Inside a robot's wrist a small shaft takes power from a belt pulley to a mitre gear. All positions are along the shaft, from the point where the two gears' axes cross.

- The gear has a 6 mm bore, its hub ends at 20 mm, and its set screw is at 16 mm. Its bore opens at the tooth end at about 7.6 mm, and nothing may stick out there.
- Two ball bearings, 8 x 16 x 5 mm, sit at 22 to 27 and 53 to 58 mm. Their inner rings are bonded to the shaft.
- The pulley has an 8 mm bore, lies at 63.5 to 78.5 mm, and has its set screw at 66.5 mm. The belt runs at 74 mm.

Peak torque is 0.41 N m, the belt pulls sideways with about 70 N, and the speed reaches 4,500 rpm in both directions. The gear's position sets its mesh. Make 400 a year.

The mesh depends on where the gear stops, so the shaft has a 10 mm collar from 20 to 22 mm: the gear's hub bears on one side and the inner bearing on the other. From there an 8 mm length carries both bearings and the pulley, and a 6 mm end carries the gear. It stops at 8 mm, inside the gear. Both lengths are turned 0.02 mm under size, so everything slides on by hand; retaining compound fills the play in the bearings and keeps their rings from creeping.

Both set screws bear on milled flats, 0.5 mm deep, so reversing torque can't make them creep round and their burrs don't jam the bores.

The belt overhangs the outer bearing's middle by 18.5 mm: 70 x 18.5 / 50 = 26 MPa in bending. C45 needs no hardening for that. The long end is turned against the tailstock to keep it true, the piece is parted off, and the gear's seat is turned in a collet. The tailstock needs a centre hole in the pulley's end, at most 4 mm across; the model leaves it out, and it may stay in the part. Oil protects the shaft, and is cleaned off the bearings' seats before bonding.

The model, in CadQuery:

```python
"""Cross shaft. ."""

import cadquery as cq

LEAD_IN = 0.5
SHAFT_FLAT = 3.5
PULLEY_Y = 63.5
PULLEY_L = 15
MITRE_BACK = 20
MITRE_FLAT = 2.5


def shaft_flat(z0, z1, flat=SHAFT_FLAT):
    return cq.Workplane("XY", origin=(flat + 2, 0, z0)).rect(4, 10).extrude(z1 - z0)


tip = PULLEY_Y + PULLEY_L
shaft = (
    cq.Workplane("XZ")
    .polyline([
        (0, 8),
        (5.98 / 2 - LEAD_IN, 8),
        (5.98 / 2, 8 + LEAD_IN),
        (5.98 / 2, MITRE_BACK),
        (10 / 2, MITRE_BACK),
        (10 / 2, MITRE_BACK + 2),
        (7.98 / 2, MITRE_BACK + 2),
        (7.98 / 2, tip - LEAD_IN),
        (7.98 / 2 - LEAD_IN, tip),
        (0, tip),
    ])
    .close()
    .revolve(360, (0, 0), (0, 1))
    .cut(shaft_flat(PULLEY_Y, tip))
    .cut(shaft_flat(8, MITRE_BACK - 1, MITRE_FLAT))
)

result = shaft
```
